A robot's wrist joint needs its housing, a barrel with a side port. Datum: the crossing of the two axes, with the lid up. Heights in mm.

- Gear unit from below: 57 pilot, face at −22, six M2.5 on 51. Rim at −43. The output flange, 57.4 across, turns inside it, up to −38.5.
- Bearing 24 × 5 from −18. Its cap, 40.4 across and 2.2 thick, has a 27 pilot and three M2.5 on 33.
- Stator 40 × 8 from −7.5.
- Plate 56.6 across at +14.5, three M3 on 49, at 60°, 180° and 300° from the port.
- Brake pin: 4 mm bore, 23.5 out at 120°, from +0.5 down 17.5.
- Port: spigot 54.96 × 7, its shoulder 60.55 out; six radial M3 threads 3.75 in, under a 7.3 wide band; 2.5 clocking pin on the underside.
- Lid 63 across, on a plane at +28.5 that falls 12° away from the port.
- Wires pass from port to lid side.
- 17.5 N m; IP54; 3,000 a year.

Three rooms open to three sides, with ribs and posts between them. At 3,000 a year that is a die casting in A380, with a core from each side; milled from solid, most of the block would be chips.

The barrel is 63 mm across, like its lid. On the lid side its wall is 2.3 mm at the top and thickens to about 3.5 mm at the bulkhead, through 1.3° of draft. Beside the gear it is 3 mm, and 2.5 mm round the flange in the mouth. The port's room takes 0.8 mm off the barrel's outside, which leaves 1.7 mm at the thinnest.

The bulkhead is 5 mm thick and tapped through for the gear's screws. At 17.5 N m each takes 17.5 / (6 × 0.0255) = 114 N.

Three columns carry the plate. Ribs tie them to the stator's sleeve, and the sleeve to the bearing's hub. A window in the barrel's wall lets the wires through from the port.

Only the rim, the seats, the port's collar and the holes are machined. The port's collar is stepped down to 60 mm for the band, and slotted for the clocking pin.

The part in FreeCAD (millimetres):

```python
"""Long port housing."""

import math
import FreeCAD as App
import Part
from FreeCAD import Vector

WRIST_ASIDE = 131.05  # the robot's fifth axis from its first
UPPER_ASIDE = 120  # the upper arm's tube from the first axis
FOREARM_BACK = 93  # forearm tube from upper tube
WRIST_SPAN = WRIST_ASIDE - UPPER_ASIDE + FOREARM_BACK
PITCH = {2: 0.4, 2.5: 0.45, 3: 0.5, 4: 0.7, 5: 0.8, 6: 1}
CLEAR = {2: 2.4, 2.5: 2.9, 3: 3.4, 4: 4.5, 5: 5.5, 6: 6.6}
SUNK_HEAD = {2.5: (4.7, 1.5), 3: (5.6, 1.65), 4: (7.5, 2.2)}  # DIN 965, hexalobular: head, height
BEARINGS = {"MR128": (8, 12, 3.5, 9.4), "6700": (10, 15, 4, 11.8), "6701": (12, 18, 4, 14.2),  # bore, outside, width, inner ring
            "6801": (12, 21, 5, 14.9), "6802": (15, 24, 5, 17.9), "6803": (17, 26, 5, 19.9), "6804": (20, 32, 7, 23.8)}
LEAD = 0.4  # lead-in chamfer
CLOSE = 0.004  # play a side at the gear unit's two pilots and at bearing rings that slide; the wave generator runs within 0.02 all told
KEY_D = 2.5
DOWEL_PLAY = 0.02
SEAM_GAP = 0.5  # between a collar and the housing that turns against it
BAND_DEEP = 1.5
NECK_UNDER = 0.2  # ports and tube flares lie this much under the barrel's radius
SEAM_SINK = 0.25
SPIGOT_OVER = 2  # tube spigots and cast bores reach this far past the collar
KEY_SLOT = 3.5
WALL, WALL_DRAFT = 2.3, 1.3  # housing at the lid seam
SLEEVE_WALL, STATOR_LEDGE, HUB_WALL, BEARING_LIP = 2.5, 1.2, 2.3, 1.5
CAP_THICK, CAP_LIP, CAP_RIM, CAP_RIB, CAP_SCREW = 2.2, 1, 3.7, (5, 2.5), (2.5, 8)  # bearing cap; the ribs that its screws go into, wide and high
POST_ANGLES, POST_WIDE, RIB_WIDE = (60, 180, 300), 6, 5.5  # the columns that carry plate, board and lid
PIN_ANGLE = 120
PORT_DRAFT, CAST_STOCK = 1.5, 0.5  # the port's core; what machining takes off a casting
PIN_D = 4
PIN_HEAD_HIGH = 2
PIN_LONG = 15
PIN_BOSS = 8.5
SPRING_FITTED = 5.5
RING_THICK = 2
READ_GAP = 0.5
HEAD_THICK = 2.5


class Small:
    """One size of joint. Its axis is z, with the lid up; the side port points along x, and the two axes cross at the origin."""

    r = 31.5  # barrel
    rim = -43  # z of the output end
    band = 7.5  # length of the collar under a band
    socket_r = 27.5  # bore of that collar
    seam_screw = (3, 8, 6)  # thread, length, count
    seam = 28.5  # z and slope of the lid seam
    slope = 12
    top = 45  # z of the lid's top
    mouth_r = 29
    gear_r = 28.5
    seat = -22  # z of the bulkhead's face
    bulkhead = 5
    gear_screw = (2.5, 16, 6, 25.5)  # thread, length, count, radius
    rear = "6802"
    seal = (18, 24, 3)  # shaft, outside, width
    cap_pilot_r = 13.5  # bearing cap
    cap_screw_r = 16.5
    stator_r = 20
    stack_z = -7.5
    stack = 8
    coil = 3.5  # end winding
    post_r = 24.5
    board_r = 28.3

    collar_r = r - BAND_DEEP
    neck_r = r - NECK_UNDER
    shoulder_z = rim - SEAM_GAP
    rear_z = seat + seal[2] + CAP_LIP
    lip_z = rear_z + BEARINGS[rear][2]
    floor_z = seat + bulkhead
    core_x = round(math.sqrt((r - 0.8) ** 2 - (socket_r - 3.5) ** 2))
    stack_top = stack_z + stack
    wheel_z = stack_top + coil + 2
    pin_r = stator_r + 3.5
    pin_z = wheel_z - 0.5 - PIN_HEAD_HIGH
    spring_z = pin_z - PIN_LONG - SPRING_FITTED
    ring_z = wheel_z + 3.5
    mount_z = ring_z + RING_THICK + READ_GAP + HEAD_THICK
    mount_r = board_r + 0.25


LONG_PORT = WRIST_SPAN + Small.shoulder_z - Small.band
ALONG_X = App.Placement(Vector(0, 0, 0), App.Rotation(Vector(0, 1, 0), 90))  # lays z along x
FLIP = App.Placement(Vector(0, 0, 0), App.Rotation(Vector(1, 0, 0), 180))


def sin(angle):
    return math.sin(math.radians(angle))


def cos(angle):
    return math.cos(math.radians(angle))


def tan(angle):
    return math.tan(math.radians(angle))


def wall_r(m, z):
    """Inside of the barrel on the lid side."""
    return m.r - WALL - (m.seam + m.r * tan(m.slope) - z) * tan(WALL_DRAFT)


def polar(r, angle, z=0):
    turn = App.Rotation(Vector(0, 0, 1), angle)
    return App.Placement(turn.multVec(Vector(r, 0, z)), turn)


def circle_of(count, r, z=0):
    """Places on a bolt circle, half a step off x."""
    return [polar(r, 180 / count + k * 360 / count, z) for k in range(count)]


def posts(r, z):
    return [polar(r, angle, z) for angle in POST_ANGLES]


def placed(shape, place):
    return shape.transformed(place.toMatrix())


def outline(corners):
    """A closed wire round corners (point, fillet)."""
    bends = []
    for k, (point, radius) in enumerate(corners):
        if not radius:
            bends.append((point,))
            continue
        back = (corners[k - 1][0] - point).normalize()
        ahead = (corners[(k + 1) % len(corners)][0] - point).normalize()
        half = back.getAngle(ahead) / 2
        reach = radius / math.tan(half)
        middle = point + (back + ahead).normalize() * (radius / math.sin(half) - radius)
        bends.append((point + back * reach, middle, point + ahead * reach))
    edges = []
    for bend, following in zip(bends, bends[1:] + bends[:1]):
        if len(bend) == 3:
            edges.append(Part.Arc(*bend).toShape())
        edges.append(Part.LineSegment(bend[-1], following[0]).toShape())
    return Part.Wire(edges)


def half_section(points):
    """The face of a round piece, from corners (r, z) or (r, z, fillet)."""
    return Part.Face(outline([(Vector(-p[0], 0, p[1]), p[2] if len(p) == 3 else 0) for p in points]))


def ring_section(inner, outer, z0, z1):
    return half_section([(inner, z0), (outer, z0), (outer, z1), (inner, z1)])


def revolved(section):
    return section.revolve(Vector(0, 0, 0), Vector(0, 0, 1), 360)


def hole_tool(place, d, depth, kind, sink=0):
    """A hole. Its place is the mouth, with z out of the metal."""
    r = d / 2
    wall = [(sink / 2, 0.01), (sink / 2, 0), (r, r - sink / 2)] if sink else [(r, 0.01)]
    wall.append((r, -depth))
    if kind == "tapped":
        pitch = PITCH[d]
        wall += [(r - pitch / 2, -depth), (r - pitch / 2, -depth - 3 * pitch)]
    return placed(revolved(half_section([(0, 0.01), *wall, (0, wall[-1][1])])), place)


def sunk_hole(place, thread, sunk, thick):
    """Takes the whole 90 degree cone of a countersunk head, whose top then lies this far under the face."""
    return hole_tool(place, CLEAR[thread], thick, "through", thread + 2 * (SUNK_HEAD[thread][1] + sunk))


def seam_places(m, r, end):
    """Radial places round a seam. end: the collar's end face, with z out of the collar."""
    return [end * p * ALONG_X for p in circle_of(m.seam_screw[2], r, -m.band / 2)]


def collar_holes(m, end):
    return [sunk_hole(p, m.seam_screw[0], SEAM_SINK, m.collar_r - m.socket_r + 0.3) for p in seam_places(m, m.collar_r, end)]


def collar_bore(m, end=0, over=0):
    """The machined bore of a collar whose end face is at z = end, from the bottom up."""
    return [(m.socket_r, end - m.band - over), (m.socket_r, end - LEAD), (m.socket_r + LEAD, end)]


def collar_tool(m):
    return revolved(half_section([(0, -m.band - SPIGOT_OVER), *collar_bore(m, over=SPIGOT_OVER), (0, 0)]))


def key_slot(m):
    wide = KEY_D + DOWEL_PLAY
    return Part.makeBox(8, wide, 2 * KEY_SLOT, Vector(m.socket_r - 4, -wide / 2, -KEY_SLOT))


def seam_plane(m):
    return App.Placement(Vector(0, 0, m.seam), App.Rotation(Vector(0, 1, 0), -m.slope))


def port_end(m, port):
    return App.Placement(Vector(port + m.band, 0, 0), ALONG_X.Rotation)


def port_neck(m, port):
    """The side port, lofted from its round end into the barrel through a blend that widens toward the flanks."""
    around, across = 32, 4
    crotch = min(port - m.r - 0.5, 0.16 * m.r)
    rings = [[] for _ in range(across + 3)]
    for k in range(around):
        angle = (k + 0.5) * 360 / around
        y, z = m.neck_r * sin(angle), m.neck_r * cos(angle)
        corner = Vector(math.sqrt(m.r**2 - y**2), y, z)
        blend = crotch + (0.3 * m.r - crotch) * sin(angle) ** 2
        turn = math.degrees(math.atan2(y, corner.x))
        turn += (math.copysign(90, y) - turn) * sin(angle) ** 4 / 2
        on_port = corner + Vector(blend, 0, 0)
        on_barrel = Vector((m.r - 0.15) * cos(turn), (m.r - 0.15) * sin(turn), z + blend * math.tanh(3 * cos(angle)) * 0.7)
        rings[0].append(Vector(port, y, z))
        for i in range(across + 1):
            u = i / across
            rings[i + 1].append(on_port * (1 - u) ** 2 + corner * (2 * u * (1 - u)) + on_barrel * u**2)
        rings[-1].append(Vector(-5, 0.8 * on_barrel.y, 0.8 * on_barrel.z))
    wires = []
    for ring in rings:
        curve = Part.BSplineCurve()
        curve.interpolate(Points=ring, PeriodicFlag=True, Parameters=[float(k) for k in range(around + 1)])
        wires.append(Part.Wire([curve.toShape()]))
    lofts = [face for run in (wires[:2], wires[1:-1], wires[-2:]) for face in Part.makeLoft(run, False, False, False, 8).Faces]
    skin = Part.makeCompound([Part.Face(wires[0]), *lofts, Part.Face(wires[-1])])
    skin.sewShape()
    return Part.makeSolid(skin)


def housing_skin(m, port):
    """The outer body."""
    skin = revolved(ring_section(0, m.r, m.rim, m.top + 10)).fuse(port_neck(m, port))
    skin = skin.cut(placed(Part.makeBox(200, 200, 100, Vector(-100, -100, 0)), seam_plane(m)))
    collar = Part.makeCylinder(m.collar_r, m.band + 1, Vector(port - 1, 0, 0), Vector(1, 0, 0))
    return skin.fuse(collar).removeSplitter()


def slot(length, wide, z):
    """A slot's outline along x, with the centre of its first end on the z axis."""
    r = wide / 2
    a, b, c, d = Vector(0, r, z), Vector(length, r, z), Vector(length, -r, z), Vector(0, -r, z)
    return Part.Wire([
        Part.LineSegment(a, b).toShape(), Part.Arc(b, Vector(length + r, 0, z), c).toShape(),
        Part.LineSegment(c, d).toShape(), Part.Arc(d, Vector(-r, 0, z), a).toShape()])


def motor_room(m):
    """The cored room on the lid side, round the bearing hub, the stator sleeve, three posts and the brake pin's boss"""
    hub_r, hub_top = BEARINGS[m.rear][1] / 2 + HUB_WALL, m.lip_z + BEARING_LIP
    ledge_r, sleeve_r, top = m.stator_r - STATOR_LEDGE, m.stator_r + SLEEVE_WALL, m.top + 10
    room = revolved(half_section([
        (0, hub_top), (hub_r, hub_top), (hub_r + 0.4, m.floor_z, 1), (ledge_r - 0.5, m.floor_z, 1), (ledge_r, m.stack_z + 0.4),
        (m.stator_r - 0.8, m.stack_z + 0.4), (m.stator_r - 0.3, m.stack_top), (sleeve_r, m.stack_top), (sleeve_r + 0.6, m.floor_z, 0.8),
        (wall_r(m, m.floor_z), m.floor_z, 0.8), (wall_r(m, top), top), (0, top)]))
    bosses = [(angle, m.post_r, POST_WIDE, m.mount_z + CAST_STOCK) for angle in POST_ANGLES] + [(PIN_ANGLE, m.stator_r + PIN_BOSS / 2 + 0.6, PIN_BOSS, m.stack_top)]
    bosses += [(angle, sleeve_r + 0.5, RIB_WIDE, m.stack_top - 1) for angle in POST_ANGLES]  # ribs tie the posts to the sleeve
    bosses += [(angle, hub_r - 1, CAP_RIB[0], m.floor_z + CAP_RIB[1]) for angle in POST_ANGLES]  # and the sleeve to the hub
    for angle, r, wide, z in bosses:
        foot = m.floor_z - 1
        boss = Part.makeLoft([slot(20, wide, z), slot(20, wide + 2 * (z - foot) * tan(1), foot)], True, True)
        room = room.cut(placed(boss, polar(r, angle)))
    return room.removeSplitter()


def port_room(m, port):
    """The cored room in the port, with the window that lets the wires through the barrel's wall"""
    end, inner = port + m.band + 1, m.core_x
    low, high = m.floor_z + 4, m.mount_z + 2.5
    room = Part.makeCone(m.socket_r - 0.25 - (end - inner) * tan(PORT_DRAFT), m.socket_r - 0.25, end - inner, Vector(inner, 0, 0), Vector(1, 0, 0))
    room = room.cut(revolved(ring_section(0, m.r - 0.8, -2 * m.r, 2 * m.r)))
    rings = []
    for x in (m.r + 1, m.stator_r + SLEEVE_WALL + 1.5):
        inset = (m.r + 1 - x) * tan(8)
        y, z0, z1 = 0.3 * m.r - inset, low + inset, high - inset
        rings.append(outline([(Vector(x, *p), 6 - inset) for p in ((-y, z0), (y, z0), (y, z1), (-y, z1))]))
    return room.fuse(Part.makeLoft(rings, True, True)).removeSplitter()


def gear_bores(m):
    """Mouth, gear seat, the cap's recess and pilot, bearing seat and lip, as (radius, z of the floor)"""
    outside = BEARINGS[m.rear][1]
    return [(m.mouth_r, m.rim + 5), (m.gear_r, m.seat), (m.cap_screw_r + CAP_RIM + 0.2, m.seat + CAP_THICK), (m.cap_pilot_r, m.rear_z + 0.3),
            (outside / 2 + CLOSE, m.lip_z), (outside / 2 - 1.2, m.lip_z + BEARING_LIP + 0.5)]


def gear_holes(m):
    thread, _, count, r = m.gear_screw
    return ([hole_tool(p * FLIP, thread, m.bulkhead + 1, "tapped through") for p in circle_of(count, r, m.seat)]
            + [hole_tool(p * FLIP, CAP_SCREW[0], m.bulkhead + CAP_RIB[1] - CAP_THICK, "tapped through") for p in posts(m.cap_screw_r, m.seat + CAP_THICK)])


def lid_side_holes(m):
    return [hole_tool(p, 3, 6, "tapped") for p in posts(m.post_r, m.mount_z)] + [
        hole_tool(polar(m.pin_r, PIN_ANGLE, m.stack_top), PIN_D, m.stack_top - m.spring_z, "reamed")]


def make_housing(m, port):
    steps, z = [(0, m.rim)], m.rim
    for r, floor in gear_bores(m)[:-1]:
        steps += [(r + 0.3, z), (r, z + 0.3), (r, floor)]
        z = floor
    r, floor = gear_bores(m)[-1]
    end = port_end(m, port)
    tools = [
        motor_room(m),
        port_room(m, port),
        revolved(half_section([*steps, (r, z), (r, floor), (0, floor)])),
        revolved(half_section([(0, m.stack_z), (m.stator_r, m.stack_z), (m.stator_r, m.stack_top - LEAD),
                               (m.stator_r + LEAD + 0.1, m.stack_top + 0.1), (0, m.stack_top + 0.1)])),
        revolved(ring_section(0, m.mount_r, m.mount_z, m.mount_z + 2 * CAST_STOCK)),  # the mounting plate's seat on the posts
        placed(collar_tool(m), end),
        placed(key_slot(m), end),
        *gear_holes(m), *lid_side_holes(m), *collar_holes(m, end)]
    housing = housing_skin(m, port)
    for tool in tools:
        housing = housing.cut(tool)
    return housing.removeSplitter()


result = make_housing(Small, LONG_PORT)
Part.show(result)
```
